Behind a robot joint's motor, one plate must close the motor's cup, hold the rotor's rear bearing and carry brake and encoder housing. Datum: the cup's rear face, z backward.

- Cup: 148 mm outside, 132 bore, M3 threads in six places on a 140 mm circle from 0°, and a 3 mm pin at 15° that stands out. Coil ends stop at z = -4.
- Bearing: 45 x 58 x 7, its rear face at z = 10; it takes the rotor's thrust both ways. The shaft behind the motor is 48 mm at most.
- Brake: 104 mm across with a 52 mm bore, flat at z = 10, three M3 screws on a 93 mm circle from 0°; 14 N·m.
- Encoder housing: 148 outside, 132 bore, seated at z = 7, with M3 screws at 30°, 150°, 210° and 330° on the 140 mm circle. Slots in its seat, 8 mm wide and at least 4 deep, clear the heads of the cup's screws. It sheds the drive's heat into your plate.

The rotor must run true. 240 a year.

Everything here is concentric, so the plate is turned from 6061 bar. Aluminium also leads the drive's heat on to the cup.

It has a 3 mm pilot on each face, made only 0.02 mm under the 132 mm bores, so cup, bearing and encoder housing share one axis. The front pilot ends at z = -3, 1 mm short of the coils. Between the pilots a 7 mm rim is clamped by the screws.

The bearing drops into a 58 mm seat from behind, against a shoulder with a 52 mm bore that clears the shaft. The brake's flat face closes the seat, so the outer ring is held both ways without a snap ring.

Six clearance holes pass the cup's screws; four M3 threads through the rim take the encoder housing. Three more hold the brake, each loaded with 14 / (3 × 0.0465) = 100 N. A 3.1 mm hole over the pin allows one position only.

CAD program (CadQuery, mm):

```python
"""Large end plate. z runs backward as in the brief, but the cup's rear face lies at z = 125; carrier is the cup, bell the encoder housing."""

import math
import cadquery as cq

CLEARANCE = {3: 3.4, 4: 4.5, 5: 5.5, 6: 6.6, 8: 9.0, 10: 11.0, 12: 13.5}
CLOSE = 0.02  # pilots that centre the rotor and the encoders, off the shaft: the mean play of H6/h5, fine turned and gauged
LEAD = 0.5  # lead-in chamfer
PILOT = 3
PLATE_PIN = (3, 16)
PLATE_PIN_ANGLE = 15
PIN_PLAY = 0.1
BEARING_WIDTH = 7
END_TURNS, COIL_ROOM, END_PLATE = 4, 1, 10  # the potted end turns stay so far from the carrier's floor and from the end plate
PLATE_SCREWS = 6
BRAKE_SCREWS = 3
BELL_ANGLES = (30, 150, 210, 330)

# size 45
seat = 72  # the housing's shoulder
carrier = 148
stator = 132
stack = 40
shaft = 45
bearing = 58
brake = (104, 20)  # diameter, length

stack_start = seat + COIL_ROOM + END_TURNS
stack_end = stack_start + stack
plate_front = stack_end + END_TURNS + COIL_ROOM
carrier_end = plate_front + PILOT
plate_end = carrier_end + END_PLATE
plate_rim = plate_end - PILOT
rear_bearing = plate_end - BEARING_WIDTH
seal = shaft + 7


def chamfered(points):
    """A closed outline whose corners (u, v, size) are cut off by that size."""
    out = []
    for before, corner, after in zip([points[-1], *points], points, [*points[1:], points[0]]):
        if len(corner) == 2:
            out.append(corner)
            continue
        for other in (before, after):
            share = corner[2] / math.dist(corner[:2], other[:2])
            out.append((corner[0] + (other[0] - corner[0]) * share, corner[1] + (other[1] - corner[1]) * share))
    return out


def on_circle(diameter, angles):
    """Points on a bolt circle."""
    return [(diameter / 2 * math.cos(math.radians(a)), diameter / 2 * math.sin(math.radians(a))) for a in angles]


def end_plate_outline():
    """A pilot on each face, for the carrier and the encoder housing; the brake shuts the bearing in its seat."""
    pilot = (stator - CLOSE) / 2
    return [(seal / 2, plate_front, LEAD), (pilot, plate_front, LEAD), (pilot, carrier_end), (carrier / 2, carrier_end), (carrier / 2, plate_rim, LEAD), (pilot, plate_rim),
            (pilot, plate_end, LEAD), (bearing / 2, plate_end, LEAD), (bearing / 2, rear_bearing), (seal / 2, rear_bearing)]


screw_circle = (carrier + stator) / 2

plate = (
    cq.Workplane("XZ")
    .polyline(chamfered(end_plate_outline()))
    .close()
    .revolve(360, (0, 0, 0), (0, 1, 0))
    .faces(">Z")
    .workplane(origin=(0, 0, 0))
    .polarArray(screw_circle / 2, 0, 360, PLATE_SCREWS)
    .hole(CLEARANCE[3])
    .pushPoints(on_circle(screw_circle, BELL_ANGLES))
    .hole(3)
    .pushPoints(on_circle(screw_circle, [PLATE_PIN_ANGLE]))
    .hole(PLATE_PIN[0] + PIN_PLAY)
    .polarArray((brake[0] - 11) / 2, 0, 360, BRAKE_SCREWS)
    .hole(3)
)

result = plate
```
